At the front of a needle-free injector, three jaws hold a single-use capsule. This part covers them, takes their thrust and guides the capsule. Lengths count forward from the front face of the barrel's collar.

- Collar: 37.97 mm across, three M3 threads on a 29 mm circle at 0, 120 and 240°.
- Jaws: behind that face with 0.15 mm of end play, at 60, 180 and 300°. They slide outward to open. At each shot they push forward with up to 480 N.
- Jaw pins: 3 mm thick, leaning 20°. To open the jaws they come 5.8 mm out of the face, measured to the highest edge of their ends; there their axes lie 12 to 14 mm from the centre.
- Capsule: enters from the front, rear end first. Its ridge and front rib are 12 mm across; when seated, the rib lies 20.5 to 25.5 mm ahead.
- The robot may miss the capsule's centre by 2 mm.
- It must come off for cleaning with disinfectant. Make 20 a year.

Everything here is round about one axis except six holes, so I turn it from 304 stainless, which stands the disinfectant, and drill the holes in a jig. It is finished black.

A 4 mm flange lies on the collar, which leaves the jaws free to slide, and takes the shot from them. Three M3 screws share the 480 N, 160 N each, or 32 MPa on 5.03 mm² of thread. A 1.5 mm lip, bored to 38 mm, fits over the collar with 0.03 mm of play and centres the part, so it returns to the same place after cleaning.

The pins would hit a closed flange when the jaws open. Three 6 mm windows, 13.2 mm from the centre, let them through; the ends come out 1.8 mm past the flange.

From the flange a 20 mm tube runs to 25.5 mm, level with the front of the capsule's rib. Its 12.2 mm bore guides rib and ridge with 0.2 mm of play. The mouth flares by 2 mm all round, to catch a capsule that stands off centre.

CAD program (build123d, mm):

```python
"""Muzzle. Covers the jaws and takes the shot's force from them; it comes off for cleaning.
z runs forward, and the front face of the barrel's collar lies at z = 95.5."""

import math
from build123d import *

CLEAR = {2: 2.2, 2.5: 2.9, 3: 3.4, 4: 4.5, 5: 5.5, 6: 6.6, 8: 9}


def polar(r, angle):
    return r * math.cos(math.radians(angle)), r * math.sin(math.radians(angle))


def bolt_circle(pcd, count, first=0, centre=(0, 0)):
    return [(centre[0] + x, centre[1] + y) for x, y in (polar(pcd / 2, first + 360 * k / count) for k in range(count))]


CAPSULE_REAR = 89
RIDGE_D = 12
RIDGE_LONG = 2.5
BARREL_BORE = RIDGE_D + 0.2
BARREL_END = 121
JAW_THICK = 4
JAW_ANGLES = (60, 180, 300)
JAW_Z = CAPSULE_REAR + RIDGE_LONG
COLLAR_D, COLLAR, MUZZLE_D, MUZZLE_THICK, MUZZLE_LIP, MUZZLE_HOLES = 38, (JAW_Z - 3, JAW_Z + JAW_THICK), 20, 4, 1.5, bolt_circle(29, 3)
MOUTH = 2  # the muzzle's funnel
CAM_ROOM = (6, 13.2)


def rounded(points):
    """A face from corners (x, y) or (x, y, radius)."""
    with BuildSketch(mode=Mode.PRIVATE) as sketch:
        with BuildLine():
            Polyline([p[:2] for p in points], close=True)
        make_face()
        for x, y, radius in (p for p in points if len(p) == 3):
            fillet(sketch.vertices().sort_by_distance((x, y, 0))[0], radius)
    face = sketch.face()
    return face if face.normal_at().Z > 0 else -face


def chamfered(profile):
    """Corners (radius, z) or (radius, z, chamfer), with each chamfer written out."""
    points = []
    for before, corner, after in zip([profile[-1], *profile], profile, [*profile[1:], profile[0]]):
        for other in (before, after) if len(corner) == 3 else (None,):
            part = corner[2] / math.dist(corner[:2], other[:2]) if other else 0
            points.append(tuple(c + (o - c) * part for c, o in zip(corner[:2], other or corner)))
    return points


def turned(profile):
    """Revolves a half section with chamfers about z."""
    revolve(Plane.XZ * rounded(chamfered(profile)), Axis.Z)


def disc(d, x=0, y=0):
    return Face(Wire.make_circle(d / 2, Plane((x, y, 0))))


def level(z):
    return Plane.XY.offset(z)


def cut(plane, faces, depth):
    """Sinks faces, drawn on the plane, into the part; a negative depth goes along the plane's normal."""
    extrude([plane * face for face in faces], depth, dir=-plane.z_dir, mode=Mode.SUBTRACT)


def drill(plane, points, d, depth):
    cut(plane, [disc(d, *p) for p in points], depth)


MUZZLE_FACE = COLLAR[1] + MUZZLE_THICK
MUZZLE_PROFILE = [(BARREL_BORE / 2, COLLAR[1], 0.3), (COLLAR_D / 2, COLLAR[1]), (COLLAR_D / 2, COLLAR[1] - MUZZLE_LIP, 0.3), (COLLAR_D / 2 + MUZZLE_LIP, COLLAR[1] - MUZZLE_LIP, 0.3),
                  (COLLAR_D / 2 + MUZZLE_LIP, MUZZLE_FACE, 1), (MUZZLE_D / 2, MUZZLE_FACE), (MUZZLE_D / 2, BARREL_END, 0.5), (BARREL_BORE / 2, BARREL_END, MOUTH)]
MUZZLE_WINDOWS = [polar(CAM_ROOM[1], angle) for angle in JAW_ANGLES]

with BuildPart() as muzzle:
    turned(MUZZLE_PROFILE)
    drill(level(MUZZLE_FACE), MUZZLE_HOLES, CLEAR[3], MUZZLE_THICK)
    drill(level(MUZZLE_FACE), MUZZLE_WINDOWS, CAM_ROOM[0], MUZZLE_THICK)

result = muzzle.part
```
